- One of two side plates that carry a cable pulley at the end of a swinging arm.
- Datum: the pulley's axis; x towards the arm, y up, with the arm at rest.
- Pulley: 110 mm across, 50.8 over its hub, on an M10 bolt. The plates stand 51.4 mm apart.
- Between them, welded to both, lies a curved strip: outer radius 63 from 34° to 126°, then a straight tangent 112 mm long, falling at 56°. The arm's tube is welded behind the straight.
- A cross bar, 30 × 8 mm, is centred at x 6 with its underside at y −70. A rubber pad under it lands on a rest stop.
- Load: up to 3.6 kN on the pulley, and about 3 kN at the rest stop, each shared by both plates.
- The pulley goes in from the side away from the arm.
- 3,000 a year, powder coated.

Each plate takes 1.8 kN from the pulley's bolt and passes it to the strip and the arm. In 4 mm S355, the bolt's pressure is 1,800 / (10 × 4) = 45 MPa.

The upper edge follows the strip's outer face, first round the 63 mm radius and then down the straight for most of its length. That gives a long edge weld where the load enters the arm. On the other side, the plate is cut back to about 35 mm from the axis, which leaves the wheel's rim open to view.

The lower edge lies at y −68. The cross bar stands 2 mm proud of it.

The bolt hole is 11 mm. One opening of 28 and five holes of 9 perforate the plate. It is flat and laser cut, and the same part serves both sides.

CAD program (CadQuery, mm):

```python
"""Tail plate."""

from math import acos, cos, radians, sin, tan
import cadquery as cq


def polar(r, angle):
    return cq.Vector(r * cos(radians(angle)), r * sin(radians(angle)))


def corner(point, radius):
    return point.x, point.y, radius


SHEET = 4
M10_HOLE = 11
GUARD_R = 63
GUARD_FROM = 126
GUARD_TO = 34
TAIL_FOOT = -68
TAIL_PLATE = [(-15, TAIL_FOOT, 3), (127, TAIL_FOOT, 3), (126, -55, 8), corner(polar(GUARD_R, GUARD_TO) + polar(92, GUARD_TO - 90), 20),
              corner(polar(GUARD_R / cos(radians((GUARD_FROM - GUARD_TO) / 2)), (GUARD_FROM + GUARD_TO) / 2), GUARD_R),
              corner(polar(GUARD_R, GUARD_FROM) + polar(15, GUARD_FROM + 90), 1), (-33, 28, 3), (-36, -20, 40), (-12, -42, 8)]
TAIL_HOLES = [(-19, 39, 9), (22, 38, 9), (52, 11, 9), (77, -22, 9), (105, -52, 9), (40, -38, 28)]


def outline(corners):
    """Straights and tangent arcs through corners."""
    points = [cq.Vector(x, y) for x, y, _ in corners]
    path = cq.Workplane("XY")
    for i, p in enumerate(points):
        r = corners[i][2]
        a, b = (points[i - 1] - p).normalized(), (points[(i + 1) % len(points)] - p).normalized()
        half = acos(a.dot(b)) / 2
        start, end = p + a * (r / tan(half)), p + b * (r / tan(half))
        middle = p + (a + b).normalized() * (r / sin(half) - r)
        path = path.lineTo(start.x, start.y) if i else path.moveTo(start.x, start.y)
        path = path.threePointArc((middle.x, middle.y), (end.x, end.y))
    return path.close()


holes = [*TAIL_HOLES, (0, 0, M10_HOLE)]

profile = outline(TAIL_PLATE)
for x, y, d in holes:
    profile = profile.moveTo(x, y).circle(d / 2)

result = profile.extrude(SHEET)
```
